Lower half of a window cleaning robot's body; it carries the machinery. Datum: fan axis x = y = 0, glass z = 0; mm.
- Shell: seam z 31, ends R69 centred y ±70; 2.9 screws from below at (±60, 0), (±30, ±122).
- Drives on axes y ±73.5, the −y one turned 180°. From each axis: pilots Ø16 at centre, Ø7.6 at (18.3, 19.1); screws (48.5, 9), (−5.2, 26.5), (−15.5, −22.1), seats z 41.7.
- Wheel backs z 18.5; felt seals between, radii 32–38.
- Air enters round each hub: 2.5 l/s.
- Chamber cover: screws (−29.1, 97.9), (16, 120.5), (60.2, 65.5), (−45.5, 24.2) and diametrically opposite, bosses to z 32.
- Shell's rope eyes Ø9, y ±131: share the rope's 400 N jerk, which comes at the −y one.
- Battery 20 × 46 × 29 at (45, −60), stuck to the floor by foam tape 16 × 40 × 1.
- Receiver board 14 × 36 at (−58, 24), looking down; screws 29 apart.
- Buzzer above (−17, 118).
- Damp; 60,000 yearly.

Nearly everything here stands on one floor and is screwed from above or below, so a single moulding that opens along z can hold it all. PC-ABS is chosen for its toughness, against the rope's jerk. Walls are 2 mm.

- Each drive drops into two holes, which centre and clock it. Its posts are cored from below to z 29.5, to avoid thick sections.
- Eight grille openings round each hub, between radii 24.3 and 29.5, total about 450 mm²: 2.5 l/s passes at under 6 m/s.
- A collar inside each felt ring centres it.
- The shell's screws sit in wells 6.6 mm across and 11 mm deep.
- Each rope eye stands in a cup 2 mm deep with 0.2 mm of play a side. At the +y end the cup is a slot, 1 mm longer, for the mouldings' scatter.
- Low walls on three sides place the battery and its tape holds it, a window serves the receiver, and seven holes let the buzzer's sound out.

The part in CadQuery (millimetres):

```python
"""Base."""

import math
import cadquery as cq

WALL = 2  # outer mouldings
INNER_WALL = 1.8  # hidden mouldings
DRAFT = 1
PIN_DRAFT = 0.6  # ribs, bosses and bores
PLAY = 0.2  # between mouldings that go into each other
LARGE = dict(d=2.9, head=5.5, high=2.4, pilot=2.3, clear=3.2, boss=6)
SMALL = dict(d=2.2, head=4.2, high=1.8, pilot=1.75, clear=2.5, boss=5)
WHEEL_Y = 73.5  # from the fan's axis to each wheel's
END_Y = 70  # centres of the round ends
BODY_R = 69
BASE_Z = 22  # underside of the black band
FLOOR_Z = BASE_Z + WALL
SEAM_Z = 31
BASE_EDGE = 1.5
LIP_H = 2
LIP_R = 67.9
ROPE_Y, ROPE_D = 131, 5
ROPE_EYE_D = ROPE_D + 2 * WALL
ROPE_CUP_BORE, ROPE_CUP_LEAD = ROPE_EYE_D + 2 * PLAY, 0.3  # the eye stands in a cup of the base, which so shares the rope's jerk
ROPE_CUP_SLOT = 1  # the cup at the +y end is longer by this, for the mouldings' scatter
NOTCH_W, NOTCH_Y, NOTCH_Z = 17, 124, 27.5  # the rope passes under the band here
CASE_SCREW_R, CASE_SCREW_ANGLE = 60, 30  # a driver passes the wheels once the rings are off
WELL_Z, WELL_D = 33, 6.6  # screw wells in the base
RING_Z = 16.5
RIB_T = 1.4
WHEEL_TOP = RING_Z + WALL
SEAL_RADII = (32, 38)
MESH_PLAY = 0.05
WORM_MODULE = 0.8
WORM_TEETH = 40
WORM_PITCH_D = 7
LEAD_ANGLE = math.degrees(math.asin(WORM_MODULE / WORM_PITCH_D))
LEAD = math.pi * WORM_MODULE / math.cos(math.radians(LEAD_ANGLE))
WORM_WHEEL_R = WORM_TEETH * LEAD / math.tau  # pitch radius
SPUR_MODULE = 1
PINION_TEETH = 12
PINION_SHIFT = 0.4
GEAR_TEETH = 40
SPUR_CENTRES = SPUR_MODULE * ((PINION_TEETH + GEAR_TEETH) / 2 + PINION_SHIFT) + MESH_PLAY
WORM_X, WORM_Z = 38, 38.5  # the motor's axis; its face lies on y = 0
PIN_X = WORM_X - WORM_PITCH_D / 2 - WORM_WHEEL_R - MESH_PLAY
PIN_Y = math.sqrt(SPUR_CENTRES**2 - PIN_X**2)
PIN_BOSS_D = 7.6
BEARING_D = 10
BUSH_FLANGE_D = 16
CASE_TOP = WORM_Z + BEARING_D / 2
EAR_R, EAR_ANGLES, MOTOR_EAR = 27, (101, 235), (48.5, 9)
POST_CORE_Z = 29.5  # the posts under the ears are cored from below
MOTOR_D = 27.7
MOTOR_L = 37.8
MOTOR_CAP = 5.5
GRILLE_RADII, GRILLE_BAR = (24.3, 29.5), 2
GRILLE = [(start + k * step, start + (k + 1) * step) for start, step in ((110, 29), (245, 27)) for k in range(4)]  # openings, from and to; the last blow on the motor
CHAMBER_R = 30.5
CHAMBER_FAN_R = 44
MOTOR_BOX_R = 14.7
GEAR_BAY = [(53, -2, 0), (53, 17, 6), (44, 39.5, 7), (6, 39.5, 10), (-14, 26, 0)]  # round a gear housing: x, y, rounding
COVER_SCREW_Z = 32
RECEIVER_AT = (-58, 24)
RECEIVER_Z = 29.5
RECEIVER_SCREW_Y = 14.5
WINDOW_Y, WINDOW, WINDOW_LAP, WINDOW_T = 22, (8, 14), 2.5, 0.5
SOUND_AT, SOUND_D, SOUND_PITCH = (-17, 118), 3, 4.6  # holes in the base, for the buzzer's sound
BATTERY_AT = (45, -60)
POCKET = (20.6, 50)
POCKET_H = 12


def lean(height, angle=DRAFT):
    return abs(height) * math.tan(math.radians(angle))


def polar(r, angle, y=0):
    return r * math.cos(math.radians(angle)), y + r * math.sin(math.radians(angle))


def both_ends(places):
    """The places, and the same again turned half round about the fan's axis."""
    return [*places, *[(-x, -y) for x, y in places]]


def half_turn(solid):
    """The solid turned half round about the fan's axis."""
    return solid.rotate((0, 0, 0), (0, 0, 1), 180)


def peg(places, d, z0, z1, angle=PIN_DRAFT):
    """Round bosses or holes of diameter d at z0, which narrow toward z1 (widen, if the angle is negative)."""
    height = abs(z1 - z0)
    start, way = cq.Vector(0, 0, z0), cq.Vector(0, 0, z1 - z0)
    if angle:
        solid = cq.Solid.makeCone(d / 2, d / 2 - lean(height, angle), height, start, way)
    else:
        solid = cq.Solid.makeCylinder(d / 2, height, start, way)
    return cq.Workplane("XY").pushPoints(places).eachpoint(lambda place: solid.moved(place))


def drafted(outline, z0, z1, angle=DRAFT):
    """A prism that narrows from z0 to z1. outline(inset) draws its section."""
    top = outline(lean(z1 - z0, angle)).moved(cq.Location(cq.Vector(0, 0, z1 - z0)))
    return cq.Workplane("XY", origin=(0, 0, z0)).placeSketch(outline(0), top).loft(ruled=True)


def rib(length, width, z0, z1, angle=PIN_DRAFT, corner=0):
    """A drafted bar along x that narrows from z0 to z1."""
    if corner:
        return drafted(lambda i: cq.Sketch().rect(length - 2 * i, width - 2 * i).vertices().fillet(corner - i).reset(), z0, z1, angle)
    return drafted(lambda i: cq.Sketch().rect(length - 2 * i, width - 2 * i), z0, z1, angle)


def oblong(corners, edge):
    """A profile of (radius, height) carried round the body's outline, with its lower outer corner rounded."""
    profile = cq.Sketch().polygon([*corners, corners[0]]).vertices("<Y and (not <X)").fillet(edge).reset()
    side = cq.Workplane("XZ").placeSketch(profile).extrude(END_Y, both=True)
    end = cq.Workplane("XZ").placeSketch(profile).revolve(180, (0, 0, 0), (0, 1, 0))
    half = side.union(end.translate((0, END_Y, 0)))
    return half.union(half_turn(half))


CASE_SCREWS = both_ends([(CASE_SCREW_R, 0), *[polar(CASE_SCREW_R, 90 + s * CASE_SCREW_ANGLE, END_Y) for s in (-1, 1)]])
DRIVES = both_ends([(0, WHEEL_Y)])
EARS = both_ends([(x, WHEEL_Y + y) for x, y in (MOTOR_EAR, *[polar(EAR_R, angle) for angle in EAR_ANGLES])])
PINS = both_ends([(PIN_X, WHEEL_Y + PIN_Y)])
COVER_SCREWS = both_ends([polar(CHAMBER_R + 7.5, 140, WHEEL_Y), (16, WHEEL_Y + GEAR_BAY[3][1] + 7.5), (WORM_X + MOTOR_BOX_R + 7.5, WHEEL_Y - 8),
                          polar(CHAMBER_FAN_R + 7.5, 152)])
RECEIVER_SCREWS = [(RECEIVER_AT[0], RECEIVER_AT[1] + s * RECEIVER_SCREW_Y) for s in (-1, 1)]


def base_body(t=0):
    """The base as a solid, or what lies deeper than t inside it."""
    r = BODY_R - 1.1 * t
    top = SEAM_Z + (LIP_H + 1 if t else 0)
    body = oblong([(0, BASE_Z + t), (r - lean(top - BASE_Z, 1.5 - t / 3), BASE_Z + t), (r, top), (0, top)], max(BASE_EDGE - t, 0.5))
    notch = rib(NOTCH_W + 1 + 2 * t, 2 * NOTCH_W + 2 * t, BASE_Z, NOTCH_Z + t, 5, 4 + t).translate((0, NOTCH_Y + NOTCH_W, 0))
    return body.cut(notch).cut(half_turn(notch))


def sector(radii, start, end, bar):
    """An opening in the floor: part of a ring between two bars."""
    inner, outer = [[polar(r, a + s * math.degrees(math.asin(bar / 2 / r))) for a, s in ((start, 1), ((start + end) / 2, 0), (end, -1))] for r in radii]
    return (
        cq.Workplane("XY", origin=(0, 0, BASE_Z))
        .moveTo(*inner[0])
        .threePointArc(inner[1], inner[2])
        .lineTo(*outer[2])
        .threePointArc(outer[1], outer[0])
        .close()
        .extrude(WALL)
        .edges("|Z")
        .fillet(1)
    )


# under the motor's back
saddle = (
    rib(16, RIB_T, FLOOR_Z, FLOOR_Z + 4)
    .translate((WORM_X, MOTOR_CAP + 3 - MOTOR_L, 0))
    .cut(cq.Workplane("XZ", origin=(WORM_X, 0, WORM_Z)).circle((MOTOR_D + 0.3) / 2).extrude(MOTOR_L))
    .translate((0, WHEEL_Y, 0))
)

# round three sides of the battery; the side toward the chamber is open
pocket = (
    rib(POCKET[0] + 3, POCKET[1] + 3, FLOOR_Z, FLOOR_Z + POCKET_H, corner=2)
    .cut(rib(POCKET[0] + 10, POCKET[1], FLOOR_Z, FLOOR_Z + POCKET_H, -PIN_DRAFT).translate((-5, 0, 0)))
    .cut(rib(6, 2 * POCKET[1], FLOOR_Z, FLOOR_Z + POCKET_H, -PIN_DRAFT).translate((-POCKET[0] / 2, 0, 0)))
    .translate((*BATTERY_AT, 0))
)

base = (
    base_body()
    .union(drafted(lambda i: cq.Sketch().slot(2 * END_Y, 2 * (LIP_R - i), angle=90), SEAM_Z, SEAM_Z + LIP_H, 3))
    .cut(base_body(WALL))
)

# the rope's eye: a cup for the shell's
cup_z = SEAM_Z + LIP_H
for y, bore in (
    (-ROPE_Y, lambda i: cq.Sketch().circle(ROPE_CUP_BORE / 2 - i)),
    (ROPE_Y, lambda i: cq.Sketch().slot(ROPE_CUP_SLOT, ROPE_CUP_BORE - 2 * i, angle=90)),
):
    base = (
        base.union(peg([(0, y)], ROPE_CUP_BORE + 2 * INNER_WALL, NOTCH_Z + WALL, cup_z, DRAFT))
        .cut(drafted(bore, SEAM_Z, cup_z, -DRAFT).translate((0, y, 0)))
        .cut(drafted(bore, cup_z - ROPE_CUP_LEAD, cup_z, -45).translate((0, y, 0)))
        .cut(peg([(0, y)], ROPE_D, SEAM_Z, NOTCH_Z, -DRAFT))
    )

# screw wells and the cover's bosses
base = (
    base.union(peg(CASE_SCREWS, WELL_D + 2 * INNER_WALL, FLOOR_Z, WELL_Z + WALL))
    .cut(peg(CASE_SCREWS, WELL_D, BASE_Z, WELL_Z))
    .cut(peg(CASE_SCREWS, LARGE["clear"], WELL_Z, WELL_Z + WALL, 0))
    .union(peg(COVER_SCREWS, LARGE["boss"], FLOOR_Z, COVER_SCREW_Z))
    .cut(peg(COVER_SCREWS, LARGE["pilot"] + 0.1, COVER_SCREW_Z, FLOOR_Z - 0.5))
)

# the drives
base = (
    base.union(peg(DRIVES, 2 * SEAL_RADII[0] - PLAY, BASE_Z, WHEEL_TOP + 1.5, 3))  # centres the felt seal
    .cut(peg(DRIVES, 2 * SEAL_RADII[0] - 3, BASE_Z, WHEEL_TOP + 1.5, -3))
    .cut(peg(DRIVES, BUSH_FLANGE_D + 0.1, BASE_Z, FLOOR_Z, 0))
    .cut(peg(PINS, PIN_BOSS_D + PLAY, BASE_Z, FLOOR_Z, 0))
    .union(saddle)
    .union(half_turn(saddle))
    .union(peg(EARS, LARGE["boss"] + 0.2, FLOOR_Z, CASE_TOP - INNER_WALL))
    .cut(peg(EARS, LARGE["pilot"] + 0.1, CASE_TOP - INNER_WALL, POST_CORE_Z + WALL))
    .cut(peg(EARS, LARGE["clear"], BASE_Z, POST_CORE_Z, DRAFT))
)

# air grilles round the shafts
for start, end in GRILLE:
    opening = sector(GRILLE_RADII, start, end, GRILLE_BAR).translate((0, WHEEL_Y, 0))
    base = base.cut(opening).cut(half_turn(opening))

# the receiver's window, and the buzzer's holes
window = cq.Workplane("XY", origin=(RECEIVER_AT[0], WINDOW_Y, BASE_Z))
sound_holes = [SOUND_AT, *[(SOUND_AT[0] + x, SOUND_AT[1] + y) for x, y in (polar(SOUND_PITCH, 60 * k) for k in range(6))]]
base = (
    base.cut(window.rect(*WINDOW).extrude(WALL).edges("|Z").fillet(2))
    .cut(peg(sound_holes, SOUND_D, BASE_Z, FLOOR_Z, 0))
    .cut(window.rect(*[side + 2 * WINDOW_LAP + 2 * PLAY for side in WINDOW]).extrude(WINDOW_T).edges("|Z").fillet(2))
)

base = (
    base.union(peg(RECEIVER_SCREWS, SMALL["boss"], FLOOR_Z, RECEIVER_Z))
    .cut(peg(RECEIVER_SCREWS, SMALL["pilot"] + 0.05, RECEIVER_Z, FLOOR_Z - 0.3))
    .union(pocket)
)

result = base
```
